- One of two opposed pins on which a robot's upper arm swings in the fork of its lower arm.
- Datum: the joint's mid-plane, measured outward along the elbow axis.
- Fork ear: from 71 to 115 mm, 144 mm across, bore 50 mm, six M8 threads on a 98 mm circle in its outer face.
- Taper roller bearing 40 × 68 × 19 in the upper arm: the back of its inner ring is at 59 mm, and the housing's shoulder for the outer ring at 40 mm, with a recess 60 mm across and 4.5 mm deep inside it. The pin must push that ring inward to preload it.
- A lip seal for a 50 mm shaft runs from 60 to 68 mm.
- A fitted shim of about 1.6 mm goes on the ear's outer face.
- Load: up to 33 kN radially at the bearing's middle, 49.5 mm.
- Grease must reach the bearing from outside, and the pin must come out outward. 800 a year.

The pin has to locate, seal and preload at once, so journal, seal track and pilot are turned in one chucking from C45.

A 40 mm journal slides into the inner ring. The step to 50 mm pushes the ring's back, and the same 50 mm diameter carries the seal and fits the ear with 0.04 mm of room. A cap of 128 × 13 mm takes six M8 screws in 8 mm counterbores. The shim beneath it sets how far the step goes in.

The load acts 21.5 mm inside the ear: 33 kN × 21.5 mm = 710 N m, or about 58 MPa in the 50 mm section. At the journal's step it is about 50 MPa.

An M6 nipple thread in the cap leads into a 10 mm passage that opens at the tip, 5.5 mm off the recess's floor, beside the rollers. The counterbores' edges are broken by 0.4 mm.

CAD program (CadQuery, mm):

```python
"""Elbow pin. z runs outward from the cap's underside, which lies 116.6 mm from the joint's mid-plane."""

import cadquery as cq

BREAK = 0.4
SLIP = 0.04
SNUG = 0.012
PITCH = {3: 0.5, 4: 0.7, 5: 0.8, 6: 1, 8: 1.25, 10: 1.5, 12: 1.75, 16: 2, 20: 2.5}
CLEAR = {3: 3.4, 4: 4.5, 5: 5.5, 6: 6.6, 8: 9, 10: 11, 12: 13.5, 20: 22}
SUNK = {4: 8, 5: 10, 6: 11, 8: 15}  # counterbores
EAR_X = 115
ELBOW = dict(d=40, t=19, floor=40, shim=1.6, neck=50, cap=(128, 13), pcd=98, screws=6)  # taper roller bearings 32008

ELBOW_CAP_X = EAR_X + ELBOW["shim"]
ELBOW_STEP, ELBOW_TIP = ELBOW["floor"] + ELBOW["t"] - ELBOW_CAP_X, ELBOW["floor"] + 1 - ELBOW_CAP_X
CAP_D, CAP_T = ELBOW["cap"]

cap = (
    cq.Workplane("XY")
    .circle(CAP_D / 2)
    .extrude(CAP_T)
    .faces(">Z").edges().chamfer(3)
    .faces("<Z").edges().chamfer(0.5)
)
neck = (
    cq.Workplane("XY", origin=(0, 0, ELBOW_STEP))
    .circle((ELBOW["neck"] - SLIP) / 2)
    .extrude(-ELBOW_STEP)
    .faces("<Z").edges().chamfer(1)
)
journal = (
    cq.Workplane("XY", origin=(0, 0, ELBOW_TIP))
    .circle((ELBOW["d"] - SNUG) / 2)
    .extrude(ELBOW_STEP - ELBOW_TIP)
    .faces("<Z").edges().chamfer(1.5)
)

# ear screws, with broken mouths
cap = (
    cap.faces(">Z")
    .workplane(origin=(0, 0, CAP_T))
    .polarArray(ELBOW["pcd"] / 2, 0, 360, ELBOW["screws"])
    .cboreHole(CLEAR[8], SUNK[8], 8)
    .faces(">Z").edges(cq.selectors.RadiusNthSelector(0)).chamfer(BREAK)
)

pin = cap.union(neck).union(journal)

# nipple: M6 thread, 10 deep, over its core hole
pin = (
    pin.faces(">Z")
    .workplane(origin=(0, 0, CAP_T))
    .hole(6, 10)
    .faces(">Z")
    .workplane(origin=(0, 0, CAP_T))
    .hole(6 - PITCH[6], 10 + 2.5 * PITCH[6])
)

# passage, with the drill's point at its end
passage = (
    cq.Workplane("XZ")
    .polyline([(0, ELBOW_TIP - 0.5), (5, ELBOW_TIP - 0.5), (5, 0), (0, 0.3 * 10)])
    .close()
    .revolve(360, (0, 0), (0, 1))
)
pin = pin.cut(passage)

result = pin
```
